- One person carries a 13.4 kg vacuum pump by this handle, with one hand. It sinks between the pump's two heads when not in use.
- Load: 131 N upward at the middle of the grip; it must hold three times that, 393 N.
- Datum: centre of the pump's deck, z upward.
- Two fixed guides, 56 mm high, face each other across the handle. They stand 26.6 mm apart at the deck and lean 0.6° outward.
- Each guide has two upright slots at x = ±40 mm, 4.05 mm wide at their narrowest, with free space behind. They end under a roof at z = 53.5 mm, which takes the lift.
- Lowered, the handle rests on the deck and stays below the heads' tops at z = 59 mm.
- Raised, it leaves the fingers at least 90 mm of width, and 30 mm of height above the guides.
- It must not jam when pulled off centre. It is wiped with ethanol.
- Yearly need: 2,000.

The handle must disappear between the heads, rise far enough for a hand and carry 393 N. I mould it in PA6-GF30, drawn across its 26 mm width with 0.6° of draft.

- **Frame:** 103 mm wide and 58 mm high, so it lies 1 mm below the heads' tops. The legs leave 94 mm for the fingers.
- **Lift:** four ribs run in the guides' slots. Their tops lie at 19.1 mm, so they meet the roofs after 53.5 − 19.1 = 34.4 mm. The grip's underside is then 30.4 mm above the guides.
- **Ribs:** 18.7 mm tall against racking, and 3.7 mm thick in the 4.05 mm slots.

**Strength is met.** The grip is 6 mm thick, about 5.7 mm on average after draft: 26 × 5.7²/6 = 141 mm³, or 139 mm³ with its edges rounded. At 393 N it bends to 196.5 × 40/139 = 57 MPa, where I allow 60 for lasting load. A grip of 4.5 mm, like the legs, would have only 76 mm³ and reach 103 MPa. The extra 1.5 mm lies on top; underneath, it would leave the fingers 28.9 mm of the 30 mm they need.

**The grip's edges are rounded.** The fingers carry 131 N round them, and square edges would cut in, so all four long edges have a 1 mm radius. It runs on down the legs to 20.5 mm above their feet. With the handle up, that is 20.5 + 34.4 = 54.9 mm above the deck, still between the 56 mm guides, so no hand meets the radius's end. On the wide side the mould parts where the radius begins, 1 mm in from the face.

CAD program (FreeCAD, mm):

```python
"""Handle."""

import math
import FreeCAD as App
import Part
from FreeCAD import Vector

CORNER = 3
WALL = 2.5
HANDLE_W, HANDLE_SPAN, HANDLE_H, HANDLE_T, HANDLE_LIFT = 26, 103, 58, 4.5, 34  # the handle pulls up between its guides
GRIP_T, GRIP_R = 6, 1  # the grip is thicker than the legs, and round where the fingers carry
GUIDE_H = 56
SLIM_DRAFT = 0.6
GUIDE_ROOF = GUIDE_H - WALL
LUG_X, LUG_W, LUG_L, LUG_H = 40, 3.7, 4.5, GUIDE_ROOF - HANDLE_LIFT  # four tall ribs run in slots and stop under the guides' roofs


def outline(corners, y):
    """Closed wire at y through square corners given as (x, z, radius)."""
    points = [Vector(x, y, z) for x, z, r in corners]
    bends = []
    for i, p in enumerate(points):
        r = corners[i][2]
        before = (points[i - 1] - p).normalize()
        after = (points[(i + 1) % len(points)] - p).normalize()
        middle = p + (before + after) * (r * (1 - math.sqrt(0.5)))
        bends.append((p + before * r, middle, p + after * r))
    edges = []
    for i, (start, middle, end) in enumerate(bends):
        edges.append(Part.LineSegment(bends[i - 1][2], start).toShape())
        if corners[i][2] > 0:
            edges.append(Part.Arc(start, middle, end).toShape())
    return Part.Wire(edges)


def handle_outline(inset, y):
    """Handle profile at y, drawn in by inset all round."""
    outer_x, inner_x = HANDLE_SPAN / 2 - inset, HANDLE_SPAN / 2 - HANDLE_T + inset
    rib_x, toe_x = LUG_X + HANDLE_T / 2 - inset, toe + inset
    half = [
        (inner_x, HANDLE_H - GRIP_T + inset, 2 + inset),
        (inner_x, HANDLE_T - inset, 2 + inset),
        (rib_x, HANDLE_T - inset, 0),
        (rib_x, LUG_H - inset, 0),
        (toe_x, LUG_H - inset, 0),
        (toe_x, inset, 0),
        (outer_x, inset, CORNER - inset),
        (outer_x, HANDLE_H - inset, CORNER - inset),
    ]
    return outline(half + [(-x, z, r) for x, z, r in reversed(half)], y)


def lug_outline(x, inset, y):
    """Lug profile at x and y, drawn in by inset all round."""
    w, low, high, r = LUG_W / 2 - inset, 0.4 + inset, LUG_H - 0.4 - inset, 0.6 - inset
    return outline([(x - w, low, r), (x + w, low, r), (x + w, high, r), (x - w, high, r)], y)


edge, toe = HANDLE_W / 2, LUG_X - HANDLE_T / 2
slope = math.tan(math.radians(SLIM_DRAFT))

handle = Part.makeLoft([handle_outline(0, edge), handle_outline(HANDLE_W * slope, -edge)], True, True)
low = Part.makeBox(2 * HANDLE_SPAN, 2 * HANDLE_W, LUG_H + 2, Vector(-HANDLE_SPAN, -HANDLE_W, -1))  # what lies in here never leaves the guides, and stays square
feet = handle.common(low).Solids
grip = handle.cut(low).Solids[0]
grip = grip.makeFillet(GRIP_R, [e for e in grip.Edges if e.BoundBox.XLength > 2 * LUG_X])  # the radius runs on round the corners and down the legs
lugs = []
for s in (-1, 1):
    for x in (-LUG_X, LUG_X):
        root = lug_outline(x, 0, s * edge)
        tip = lug_outline(x, LUG_L * slope, s * (edge + LUG_L))
        lugs.append(Part.makeLoft([root, tip], True, True))

result = grip.multiFuse(feet + lugs).removeSplitter()
Part.show(result)
```
